The lid of an outdoor control box must keep out dust and hose water to IP65. From the middle of the opening, the box's walls have their outsides at ±93 mm and ±160 mm; each turns outward into a flat flange through a bend that ends 2 mm outside the wall. Eight round spacers, 8 mm across and 4 mm high, stop the lid above the flange; they stand at ±107 mm by ±48 and ±145 mm. Frame rails limit the room to 117 mm behind, 143 mm in front and 175 mm at each side. Design the seal; 50 a year.

The spacers set the gap at 4 mm whatever the screws do, so a soft sheet with a known squeeze is enough. I take 6 mm closed-cell EPDM foam, which is pressed by a third; open-cell foam would let the water through. At 50 a year it is cut by laser straight from sheet, in one piece, so no joint can leak at a corner.

Its inner edge is 190 × 324 mm and lies exactly where the flange becomes flat, 2 mm outside the walls. Further in it would sit on the bend and lose pressure. Outside it measures 230 × 348 mm, which stays 1 mm off the side rails and 2 mm off the rear one.

That leaves a band 12 mm wide along the sides and 20 mm at front and back, where the spacers stand. Their 8.2 mm holes have nearly 8 mm of unbroken foam on the box's side, so water that gets down a screw stays outside.

The model, in build123d:

```python
"""Box gasket. x points forward; the middle of the opening lies at x = -13, y = 0."""

from build123d import *

BOX_T = 2
BOX_BACK = -106
BOX_FRONT = 80
BOX_SIDE = 160
BOX_BRIM = 174
BOX_LID_LAP = 22
BOX_GASKET_T = 6
LID_SPACER_D = 8
BOX_LID_SCREWS = [(x, y) for x in (BOX_BACK - 14, BOX_FRONT + 14) for y in (-145, -48, 48, 145)]


def box_top(t, hole, window=False):
    with BuildSketch() as plan:
        with Locations(((BOX_BACK + BOX_FRONT) / 2, 0)):
            RectangleRounded(BOX_FRONT - BOX_BACK + 2 * BOX_LID_LAP, 2 * BOX_BRIM, 15)
            if window:
                RectangleRounded(BOX_FRONT - BOX_BACK + 2 * BOX_T, 2 * (BOX_SIDE + BOX_T), 3, mode=Mode.SUBTRACT)
        with Locations(*BOX_LID_SCREWS):
            Circle(hole / 2, mode=Mode.SUBTRACT)
    extrude(plan.sketch, amount=t)


with BuildPart() as gasket:
    box_top(BOX_GASKET_T, LID_SPACER_D + 0.2, window=True)

result = gasket.part
```
